This shaft winds a toy's mainspring and hands its torque to the gear train. Positions are along its axis from the middle between two motor plates.

- Plates: inner faces at ±10.5, 0.5 mm thick. The right one (−) has a 3.1 mm hole.
- Mainspring: ribbon 0.2 × 7.5 mm, from −10.45 to −2.95. Its inner end hooks into the shaft without a fastener, behind a bend no tighter than 1.2 mm inside. It coils on a 5 mm diameter.
- Barrel: a fixed tin cup round the mainspring, from −10.5 to −2.3. Its 0.25 mm bottom is at the left and has a 5.6 mm hole for the shaft.
- Main wheel: runs loose from −1.3 to 1.7, bore 4.4 mm.
- From 1.75 to 11.3 a ratchet and a bearing bush are pressed on. Their square holes are 3.17 and 3.15 mm. The bush runs in the left plate.
- A loose key fits from 11.3 outward. Its socket is 2.6 mm square, with 0.5 mm inside corner radii.
- The toy's side wall ends at 20.5; stay inside it.
- Torque: 0.34 N m at the key.
- 20,000 a year.

The neighbours ask for diameters and squares that shrink toward the key, so wheel, ratchet, bush and key all slide on from that end. Such a stepped pin suits cold heading in C10C steel, zinc plated. Only the slit is milled.

From the right it has a 3 mm pivot, a 5 mm core, a 4.3 mm seat for the wheel, a 3.2 mm square for ratchet and bush, and a 2.5 mm square for the key. The core's shoulder keeps the wheel in place.

The key's square measures 3.05 mm over its corners, because full corners of 3.5 mm would jam in the socket's rounded ones. It ends at 19.5, just inside the toy's wall, with a 0.6 mm chamfer to find the socket. At 0.34 N m it sees 340/(0.2 × 2.5³) = 109 MPa in shear.

The slit is 0.5 mm wide and runs in from the right end. One lip is cut back, so that the ribbon can turn with its full bend.

The model, in OpenSCAD:

```openscad
// Arbor. Pivot, core with the mainspring's slit, seat for the main wheel, the ratchet's square and the key's.

$fn = 96;
eps = 0.01;

tin = 0.25;
steel = 0.5;  // motor plates
key_play = 0.05;
motor_x = 10.5;
square = 2.5;  // the key's square
arbor_corners = 3.05;  // its size over the corners, which clear the socket's
drive_square = 3.2;
arbor_pivot = 3.0;
arbor_core = 5.0;
arbor_seat = 4.3;
arbor_end = 19.5;
arbor_lead = 0.6;
arbor_slit = 0.5;
slit_lip = 1.2;  // one lip of the slit is cut back, clear of the ribbon's bend
lip_r = 1.0;
barrel_h = 8.2;
main_x = -1.3;
main_t = 3.0;
bush_out = 0.3;
ratchet_x = main_x + main_t + key_play;
ribbon_x = key_play - motor_x;
key_x = motor_x + steel + bush_out;

seat_x = main_x - 2 * key_play;
slit_end = -motor_x + barrel_h - tin;

// All the round lengths, with the lead at the key's end.
module turned() {
    rotate_extrude()
        polygon([
            [0, -key_x],
            [arbor_pivot / 2, -key_x],
            [arbor_pivot / 2, ribbon_x],
            [arbor_core / 2, ribbon_x],
            [arbor_core / 2, seat_x],
            [arbor_seat / 2, seat_x],
            [arbor_seat / 2, key_x],
            [arbor_corners / 2, key_x],
            [arbor_corners / 2, arbor_end - arbor_lead],
            [arbor_corners / 2 - arbor_lead, arbor_end],
            [0, arbor_end]
        ]);
}

// Cuts four flats, from height z to beyond the arbor's end.
module flats(across, z) {
    translate([0, 0, z])
        linear_extrude(arbor_end)
            difference() {
                square(2 * arbor_core, center = true);
                square(across, center = true);
            }
}

module slit() {
    translate([-arbor_core, -arbor_slit / 2, -key_x - eps])
        cube([2 * arbor_core, arbor_slit, slit_end + key_x + eps]);
}

module lip() {
    translate([0, arbor_core, 0])
        rotate([90, 0, 0])
            linear_extrude(arbor_core)
                offset(r = lip_r) offset(delta = -lip_r)
                    translate([slit_lip, slit_end + lip_r - 2 * key_x])
                        square([arbor_core, 2 * key_x]);
}

difference() {
    turned();
    flats(square, key_x);
    flats(drive_square, ratchet_x);
    slit();
    lip();
}
```
